A drone's spray tank is lowered by hand between two beams, and a guide at each of its four corners must lead it in and stop it sideways. Each guide is held on a beam's upright inner face, 50 mm high, by two 3.5 mm tapping screws 14 mm apart along the beam and 13 mm above its lower edge; level with their midpoint the tank's upright corner face stands 27.4 mm off the beam, and it comes nearer at 38° toward the beam's middle. A full tank pushes with up to 150 N square to that face, wet with spray and grit, and the firm needs 20,000 guides a year, preferably all alike.

The tank's corner face sits at 38° to the beam, so the guide's bearing rim is cut to the same slope and stops 1.5 mm short of it, measured across the beam. That is enough play to lower a wet tank without jamming. Most of the 150 N goes straight into the beam; about 90 N runs along it and is left to the two screws.

It is an open box of PA6-GF30, 32 x 54 mm and up to 24 mm deep, with a 3.5 mm floor on the beam and two cross ribs. The screws sit in the middle pocket, where a driver reaches them. From 10 mm off the beam both ends lean back as lead-ins. Only the upper one works at any corner, but having both lets one moulding be turned round to serve all four. All of it lies in one half of the mould.

The part in CadQuery (millimetres):

```python
"""Tank guide. It stands on the beam along z; its sloping rim bears on a corner of the tank, which lies toward +x."""

import cadquery as cq

DRAFT = 0.6  # on walls and ribs of the mouldings
CORNER_R = 1  # the inside corners of the mouldings
BEAM_X = 144.5
BEAM_W = 25
GUIDE_Y = 68
GUIDE_HALF = 16
GUIDE_SCREWS = (-7, 7)
GUIDE_FLOOR = 3.5
SUMP_X = 121
SUMP_Y = 79
SUMP_CORNER = (96, 47)

GUIDE_HOLE = 3.8

slope = (SUMP_X - SUMP_CORNER[0]) / (SUMP_Y - SUMP_CORNER[1])
low = BEAM_X - BEAM_W / 2 - SUMP_X + (GUIDE_Y - GUIDE_HALF - SUMP_CORNER[1]) * slope - 1.5
outline = [
    (-GUIDE_HALF + 3, -27),
    (GUIDE_HALF - 3, -27),
    (GUIDE_HALF, -24),
    (GUIDE_HALF, 24),
    (GUIDE_HALF - 3, 27),
    (-GUIDE_HALF + 3, 27),
    (-GUIDE_HALF, 24),
    (-GUIDE_HALF, -24),
]
guide = cq.Workplane("XY").polyline(outline).close().extrude(24, taper=DRAFT)

for y0, y1 in ((-23.4, -12), (-10, 10), (12, 23.4)):
    pocket = (
        cq.Workplane("XY", origin=(0, (y0 + y1) / 2, 24))
        .rect(2 * 13.4, y1 - y0)
        .extrude(GUIDE_FLOOR - 24, taper=DRAFT)
        .edges("not >Z")
        .fillet(CORNER_R)
    )
    guide = guide.cut(pocket)

# sloping rim
rim = [(GUIDE_HALF + 4, low - 4 * slope), (GUIDE_HALF + 4, low + 20 * slope), (GUIDE_HALF - 20, low + 20 * slope)]
guide = guide.cut(cq.Workplane("XZ").polyline(rim).close().extrude(30, both=True))

for end in (1, -1):  # lead-in for the tank
    lead_in = [(end * 31, 5), (end * 31, 30), (end * 11, 30)]
    guide = guide.cut(cq.Workplane("YZ").polyline(lead_in).close().extrude(20, both=True))

screws = cq.Workplane("XY").pushPoints([(x, 0) for x in GUIDE_SCREWS]).circle(GUIDE_HOLE / 2).extrude(4)
guide = guide.cut(screws)

result = guide
```
